Dirt and water from a robot's drive tyre must not reach the circuit boards beside it. Design the guard over the tyre; one shape should serve both sides, 4,000 pieces a year.

Take the datum on the chassis plate's top face, above the tyre's contact with the floor, with x pointing out of the robot. The tyre is 165 mm in diameter and 46 mm wide, and its axle lies 19.5 mm below the datum. It can rise 12 mm, moving 6 mm forward. On the inner side its hub bulges to x = −25 and, fully raised, reaches 22 mm above the plate. The plate's opening runs from y = −92 to 92 and ends at x = 27 outside. Inward it runs on past the tyre, as far as x = −109, to make room for the suspension. Bolt tips reach in to x = 29 at a height of 36 mm. M4 threads are available in the plate at x = 17, y = ±105. On the inner side a spring strut reaches x = −30. Another plate lies 156 mm above.

The space is tight sideways and free upward, so the width sets the wall. The guard is 56.4 mm wide at its foot and has 2 mm walls. That leaves about 2 mm beside the tyre and still clears the bolt tips and the strut. The outer 1.2 mm of its outer wall stands on the plate at the opening's edge.

Black ABS, injection moulded, gives a thin shell in one piece, without joints. It draws straight up: the sides lean 1° and the ends a little more. Large corner arcs follow the tyre. The top is 86 mm high, which leaves 9 mm over the tyre at full rise.

At the foot the guard is 194 mm long, so it covers the opening's full length. It doesn't cover the full width: the inner wall hangs free over the opening, which must stay open further in for the suspension. The guard catches what the tread throws up, but some spray can still pass under this wall, so the guard alone doesn't keep dirt and water from the boards. Before the robot runs on wet floors, the boards also need a splash cover, closed above and down to the plate on the tyre's side, and open on the far side for cables and cooling. A protective coating wouldn't be enough, as it leaves the plugs bare. A flat lug at each end takes one screw. Both lie on the same side of the middle, and turning the part round fits it to the other wheel.

A notch in the inner wall, 62 mm long at the foot and about 24 mm high, lets the hub rise.

CAD program (FreeCAD, mm):

```python
"""Wheel arch."""

import math
import FreeCAD as App
import Part
from FreeCAD import Vector

SIDES = (1, -1)
DRAFT = 1
ARCH_W, ARCH_L, ARCH_H, ARCH_WALL = 56.4, 194, 86, 2
ARCH_SCREW_X, ARCH_SCREW_Y = 17, 105


def tan(degrees):
    return math.tan(math.radians(degrees))


def across(x):
    """The plane at x, drawn in y and z."""
    return App.Placement(Vector(x, 0, 0), App.Rotation(Vector(1, 1, 1), 120))


def level(z):
    return App.Placement(Vector(0, 0, z), App.Rotation())


def oblong(w, h, r, u=0, v=0):
    return [(u + a * w / 2, v + b * h / 2, r) for a, b in ((-1, -1), (1, -1), (1, 1), (-1, 1))]


def wedges(corners):
    """For each corner: its point, the ways to its neighbours, half its angle, its radius."""
    points = [Vector(u, v, 0) for u, v, _ in corners]
    for k, p in enumerate(points):
        a = (points[k - 1] - p).normalize()
        b = (points[(k + 1) % len(points)] - p).normalize()
        yield p, a, b, a.getAngle(b) / 2, corners[k][2]


def outline(corners, plane):
    """A closed wire of lines and arcs through corners (u, v, radius)."""
    turns = []
    for p, a, b, h, r in wedges(corners):
        start = p + a * (r / math.tan(h))
        middle = p + (a + b).normalize() * (r / math.sin(h) - r)
        end = p + b * (r / math.tan(h))
        turns.append((plane.multVec(start), plane.multVec(middle), plane.multVec(end), r))
    edges = []
    for (start, middle, end, r), following in zip(turns, turns[1:] + turns[:1]):
        if r:
            edges.append(Part.Arc(start, middle, end).toShape())
        edges.append(Part.LineSegment(end, following[0]).toShape())
    return Part.Wire(edges)


def inset(corners, by):
    """The same outline, moved inward."""
    moved = []
    for p, a, b, half, r in wedges(corners):
        q = p + (a + b).normalize() * (by / math.sin(half))
        moved.append((q.x, q.y, max(r - by, 1) if r else 0))
    return moved


def prism(corners, plane, length):
    way = plane.Rotation.multVec(Vector(0, 0, length))
    return Part.Face(outline(corners, plane)).extrude(way)


def tapered(corners, z, length, angle=DRAFT):
    """A prism that narrows away from its plane."""
    bottom = outline(corners, level(z))
    top = outline(inset(corners, length * tan(angle)), level(z + length))
    return Part.makeLoft([bottom, top], True, True)


def moulding(skin, room):
    """A moulded piece: its outer body less the room that the core leaves."""
    return skin.cut(room).removeSplitter()


def arch_body(wall):
    half = ARCH_L / 2
    corners = [(-half - 0.5, -10, 0), (half + 0.5, -10, 0), (half - 4, ARCH_H, 76), (4 - half, ARCH_H, 76)]
    body = prism(inset(corners, wall), across(-ARCH_W), 2 * ARCH_W)
    body = body.common(tapered(oblong(ARCH_W - 2 * wall, 2 * ARCH_L, 0), -wall / 4, ARCH_H + 2))
    edges = [e for e in body.Edges if e.CenterOfMass.z > 1 and abs(e.CenterOfMass.x) > 1]
    return body.makeFillet(4 - wall, edges)


def wheel_arch_form():
    """It covers a drive tyre where it rises into the electronics bay; x points out of the robot, and z = 0 lies on the floor plate."""
    flange = tapered(oblong(16, 2 * ARCH_SCREW_Y + 14, 5, ARCH_SCREW_X), 0, ARCH_WALL, 3)
    skin = arch_body(0).fuse(flange).removeSplitter()
    for s in SIDES:
        skin = skin.cut(Part.makeCylinder(5 / 2, ARCH_WALL, Vector(ARCH_SCREW_X, s * ARCH_SCREW_Y, 0)))
    notch = tapered(oblong(20, 62, 0, -ARCH_W / 2), -0.5, 25, 12)  # the hub rises into this notch
    room = arch_body(ARCH_WALL).fuse(notch).removeSplitter()
    return skin, room


result = moulding(*wheel_arch_form())
Part.show(result)
```
